Cables and air tubes run through the middle of a robot's forearm gear, where an input shaft spins at 3,400 rpm in grease. Something must keep the two apart.

Measure from the gear's output face, along the axis into the gear. The spinning bore is Ø19. Its shaft ends 1 mm below the output face, which itself begins at Ø25.9 and turns with the forearm. The gear case behind has a hole of Ø18.6, ends at 91.5 mm, and holds an 18 × 24 × 3 lip seal between 80 and 83 mm. Just past the case, the motor's side stands 10 mm from the axis.

On the other side, the forearm is screwed to the output face. It has a recess there, Ø31.8 and 3 mm deep, with a Ø28 hole behind it.

The harness is Ø13.3 and twists by ±190°. The part must turn with the forearm, at up to 410°/s, and the grease must stay in with the forearm pointing down. We need 400 a year.

The lip seal fixes the outside at Ø18, which clears the spinning Ø19 bore by 0.5 mm. A 1.5 mm wall leaves a Ø15 bore, with 0.85 mm round the harness. The inner edge at the forearm end is chamfered by 1 mm.

The tube reaches 93.5 mm into the gear, 2 mm past the case, so the harness meets no metal edge. The twisting harness does rub on the tube's own inner edge at that end, and a sharp one would chafe it, so this edge is rounded by 0.5 mm.

A flange of Ø31.6 lies in the forearm's recess. It ends 3.04 mm above the output face, so the forearm nips it by 0.04 mm and carries it round with no screws. Under its rim a step of Ø28 leaves room 1.2 mm high for a 28 × 1.5 O-ring, squeezed by a fifth, which keeps the grease in at that end.

Acetal turns well from bar, slides easily against the wires and the seal's lip, and gives a little under the nip.

CAD program (CadQuery, mm):

```python
"""Cable tube of the forearm's gear (A4).

z = 0 is the gear's mounting seat. Its output face lies at z = 20, and the tube runs from there into the gear toward -z.
"""

import cadquery as cq

LEAD = 0.5
screw, output, output_pcd = 3, 20, 40
tube_seal, tube_o_ring = 18, 28
motor = -71.5  # its face
TUBE_WALL = 1.5
TUBE_ROUND = 0.5  # on the inner edge at the gear case's end, where the twisting harness rubs
TUBE_SEAT, TUBE_NIP = 3, 0.04  # the seat of a cable tube's flange, and its nip; an O-ring under it keeps the grease in when the forearm points down or the robot hangs
O_RING = 1.5


def cable_tube():
    """The link nips the flange, and closes the rebate in which an O-ring seals it on the unit's output."""
    outside, flange, squeezed = tube_seal, output_pcd - 2 * screw - 2.4, output + 0.8 * O_RING
    inside, top, low = outside / 2 - TUBE_WALL, output + TUBE_SEAT + TUBE_NIP, motor - 2
    rim = [(tube_o_ring / 2, output), (tube_o_ring / 2, squeezed), (flange / 2, squeezed)]
    inner, outer = cq.selectors.RadiusNthSelector(0), cq.selectors.RadiusNthSelector(-1)
    return (
        cq.Workplane("XZ")
        .polyline([(inside, low), (outside / 2, low), (outside / 2, output), *rim, (flange / 2, top), (inside, top)])
        .close()
        .revolve(360, (0, 0), (0, 1))
        .faces("<Z").edges(outer).chamfer(LEAD)
        .faces(">Z").edges(outer).chamfer(LEAD)
        .faces(">Z").edges(inner).chamfer(1)
        .faces("<Z").edges(inner).fillet(TUBE_ROUND)  # the smaller circle of the lower end
    )


result = cable_tube()
```
